Boards 1.6 mm thick and 20 to 200 mm deep are clamped on this heated work surface while epoxy is dispensed. Datum: its centre, x to the rear, y sideways.

It rests on two strips, 210 x 30, at y ±205, and M5 screws at x ±95 hold it through them. An 800 W mat, 240 (x) by 360 (y), is stuck under the middle and leaves a 20 mm hole there for an M6 temperature sensor with 4.5 mm of thread. An M4 earth lug also goes underneath.

On top come a rear fence bar, 15 x 500, on three M4 screws at 230, a 4 mm side pin just past the fence's end, and six toe clamps. Each clamp has one M4 screw, slides 22 mm and grips the board's front edge. The surface must reach 110 °C from 20 within 15 minutes. Work weighs up to 10 kg. Forty a year.

The plate has to spread heat beyond the mat, so it is aluminium, 6061, milled and anodised, 280 x 530 x 12. It weighs 4.8 kg, and 4.8 x 900 x 90/800 W gives 490 s to 110 °C before losses.

The thickness comes from the clamp threads. They are blind, 7.5 mm of thread in a 9.6 mm hole, and leave 2.4 mm over the mat, so no resin reaches it. Six columns at 90 carry eleven threads each at 20 pitch. That is less than the clamp's 22 mm slide, so no board depth falls between rows.

At the corner screws, 226 mm from the centre, the plate grows 23e-6 x 226 x 90 = 0.47 mm. Holes of 6.2 mm give an M5 screw 0.6 mm a side. The heads are sunk below the work surface.

Fence threads lie at x = 126 and the pin at (100, 253). The sensor sits at the centre, in the mat's hole.

The model, in CadQuery:

```python
"""Hot plate; z = 0 is the middle of its underside, and the work lies on z = 12."""

import cadquery as cq


def grid(xs, ys):
    """All the points that have one of these x and y."""
    return [(x, y) for x in xs for y in ys]


def row(count, pitch, middle=0):
    return [middle + (k - (count - 1) / 2) * pitch for k in range(count)]


def pair(half, middle=0):
    return (middle - half, middle + half)


PITCH = {3: 0.5, 4: 0.7, 5: 0.8, 6: 1, 8: 1.25, 12: 1.75, 16: 2}
CORE = {3: 2.5, 4: 3.3, 5: 4.2, 6: 5, 8: 6.8, 12: 10.2, 16: 14}
SINK = {3: (6.5, 3.5), 4: (8, 4.5), 5: (10, 5.5), 6: (11, 6.5), 8: (15, 8.5)}  # counterbore: diameter, depth
DOWEL = (4, 14)
PRESS = -0.03
INSULATORS = pair(205)
HOT_PLATE, HOT_SCREWS, HOT_HOLE = (280, 530, 12), pair(95), 6.2
HOT_EARTH = (130, -150, 0)
STOPS = row(6, 90)
STOP_AT = 126
FENCE_SCREWS = row(3, 230)
STOP_ROWS, SIDE_PIN = [20 * k - STOP_AT for k in range(11)], (100, 253)


def tap(m, depth):
    """A blind thread, drilled three pitches deeper: the sizes for cboreHole."""
    return CORE[m], m, depth, depth + 3 * PITCH[m]


d, w, t = HOT_PLATE
result = (
    cq.Workplane("XY")
    .box(d, w, t, centered=(True, True, False))
    .edges("|Z")
    .fillet(3)
    .faces(">Z")
    .workplane(origin=(0, 0, t))
    .pushPoints(grid(HOT_SCREWS, INSULATORS))
    .cboreHole(HOT_HOLE, *SINK[5])  # room to grow with heat
    .pushPoints(grid([STOP_AT], FENCE_SCREWS))
    .hole(4)
    .pushPoints(grid(STOP_ROWS, STOPS))
    .cboreHole(*tap(4, 7.5))  # blind, over the heater
    .pushPoints([SIDE_PIN])
    .hole(DOWEL[0] + PRESS, DOWEL[1] / 2 + DOWEL[0] / 4)  # takes half the pin, with room under it
    .faces("<Z")
    .workplane(origin=HOT_EARTH)
    .cboreHole(*tap(4, 7.5))
    .faces("<Z")
    .workplane(origin=(0, 0, 0))
    .cboreHole(*tap(6, 6))  # thermocouple
)
```
